- One of 60 plates on which a metal rover wheel runs, without rubber. The datum is the plate's inner end, near the wheel's middle; x points to the wheel's side.
- It lies on a flat leaf spring, which supports it from about x = 58 to 127. The spring is 6 mm thick and narrows to 16 mm at its tip.
- Two 5 mm rivets fix it, at x = 98 and 118.
- The next plates round the wheel are 57 mm away at the outer end, centre to centre, and mustn't touch.
- It must grip sand, and keep stones off the spring's end.
- Load: 1,750 N on one stone on the level, up to 2,500 N downhill.
- Abrasive sand, wet and dry.
- 720 a year.

Sand grip and stiffness come from the same feature. The plate's long edges are bent up by 80° as cleats 17 mm long, which bite into the ground and make the thin sheet a channel. With a 42 mm floor it is 48 mm across, and clears its neighbours.

Hard 301 strip resists wear and rust, and springs back from a stone that would dent soft sheet. At 1.2 mm it still bends on the brake, over a generous 4.8 mm radius.

The channel is 128 mm long and so covers the spring's tip. Beyond it a 20 mm neck leads to a rounded tab, 28 mm wide and bent 65° inward, that guards the end. There are three 6.5 mm holes in the floor besides the rivets'.

Even 720 a year don't pay for a press tool, so it is laser cut and bent. The first 58 mm overhang the spring, and they set the cleats' size. The channel's section modulus is 179 mm³, so a stone at the very end stresses it to 810 MPa at 2,500 N, while full-hard 301 yields at about 965 MPa. Cleats 11 mm long and bent by 60° would give only 68 mm³, and 1,500 MPa at 1,750 N or 2,100 MPa at 2,500 N. A stone at that end has still to be tested. The taller cleats make the wheel 613 mm across instead of 600, so the rover's designer is asked to set the axles 6 mm higher above the ground.

The part in OpenSCAD (millimetres):

```openscad
// Tread plate.

$fn = 96;

TREAD_T = 1.2;
TREAD_R = 4.8;
TREAD_L = 128;
TREAD_FLOOR = 42;
CLEAT = 17;
CLEAT_ANGLE = 80;
TREAD_NECK = 20;
TREAD_KNEE = 141;
TAB_D = 28;
TAB_ANGLE = 65;
TREAD_RIVETS = [98, 118];
RIVET_D = 5;
TREAD_HOLES = [[68, -9], [68, 9], [82, 0]];
eps = 0.01;

function unit(v) = v / norm(v);

function step(p, length, angle) = p + length * [cos(angle), sin(angle)];

// The arc that rounds corner p, between its neighbours before and after.
function rounded(before, p, after, r) =
    let (
        u = unit(before - p),
        v = unit(after - p),
        half = acos(u * v) / 2,
        centre = p + unit(u + v) * r / sin(half),
        from = p + u * r / tan(half) - centre,
        start = atan2(from.y, from.x),
        sweep = (180 - 2 * half) * sign(cross(v, u)),
        n = ceil($fn * abs(sweep) / 360)
    )
    [for (i = [0 : n]) centre + r * [cos(start + sweep * i / n), sin(start + sweep * i / n)]];

// A face through corners [x, y]; a third number rounds that corner.
module outline(points) {
    n = len(points);
    xy = [for (p = points) [p[0], p[1]]];
    polygon([
        for (i = [0 : n - 1])
            let (r = len(points[i]) > 2 ? points[i][2] : 0)
            each r > 0 ? rounded(xy[(i + n - 1) % n], xy[i], xy[(i + 1) % n], r) : [xy[i]]
    ]);
}

// The section of a bent sheet: one face runs through points, and the metal lies to the left of it.
module folded(points, t, r) {
    n = len(points);
    ways = [for (i = [0 : n - 2]) unit(points[i + 1] - points[i])];
    before = [for (i = [0 : n - 1]) ways[max(i - 1, 0)]];
    after = [for (i = [0 : n - 1]) ways[min(i, n - 2)]];
    turn = [for (i = [0 : n - 1]) cross(before[i], after[i])];
    near = [
        for (i = [0 : n - 1])
            [points[i][0], points[i][1], abs(turn[i]) < 1e-9 ? 0 : turn[i] > 0 ? r + t : r]
    ];
    far = [
        for (i = [n - 1 : -1 : 0])
            let (
                w = before[i] + after[i],
                q = points[i] + [-w[1], w[0]] * t / (1 + before[i] * after[i])
            )
            [q[0], q[1], abs(turn[i]) < 1e-9 ? 0 : turn[i] > 0 ? r : r + t]
    ];
    outline(concat(near, far));
}

// A through hole, down from the current place.
module drill(d, depth) {
    translate([0, 0, -depth - eps])
        cylinder(d = d, h = depth + 2 * eps);
}

// A channel whose edges are the cleats, deep enough for a stone on the end that overhangs the spring; a round tab guards the outer end.
module tread_plate() {
    corner = [TREAD_FLOOR / 2, 0];
    knee = [TREAD_KNEE, 0];
    cleat = step(corner, CLEAT, CLEAT_ANGLE);
    flat = TREAD_FLOOR / 2 - (TREAD_R + TREAD_T) * tan(CLEAT_ANGLE / 2);

    difference() {
        union() {
            // channel
            rotate([90, 0, 90])
                linear_extrude(TREAD_L)
                    folded([[-cleat[0], cleat[1]], -corner, corner, cleat], TREAD_T, TREAD_R);

            // neck
            linear_extrude(TREAD_T)
                polygon([
                    [TREAD_L - eps, -flat + 2],
                    [TREAD_L, -flat + 2],
                    [TREAD_KNEE - 5, -TREAD_NECK / 2],
                    [TREAD_KNEE - 5, TREAD_NECK / 2],
                    [TREAD_L, flat - 2],
                    [TREAD_L - eps, flat - 2]
                ]);

            // knee
            rotate([90, 0, 0])
                linear_extrude(TREAD_NECK, center = true)
                    folded([[TREAD_KNEE - 5 - eps, 0], knee, step(knee, 5, -TAB_ANGLE)], TREAD_T, TREAD_R);

            // tab
            translate([TREAD_KNEE, 0, 0])
                rotate([0, TAB_ANGLE, 0])
                    linear_extrude(TREAD_T)
                        outline([
                            [5 - eps, -TREAD_NECK / 2],
                            [5, -TREAD_NECK / 2],
                            [9, -TAB_D / 2, 4],
                            [22, -TAB_D / 2, 10],
                            [22, TAB_D / 2, 10],
                            [9, TAB_D / 2, 4],
                            [5, TREAD_NECK / 2],
                            [5 - eps, TREAD_NECK / 2]
                        ]);
        }

        for (p = TREAD_HOLES)
            translate([p[0], p[1], TREAD_T])
                drill(6.5, TREAD_T);

        for (x = TREAD_RIVETS)
            translate([x, 0, TREAD_T])
                drill(RIVET_D + 0.1, TREAD_T);
    }
}

tread_plate();
```
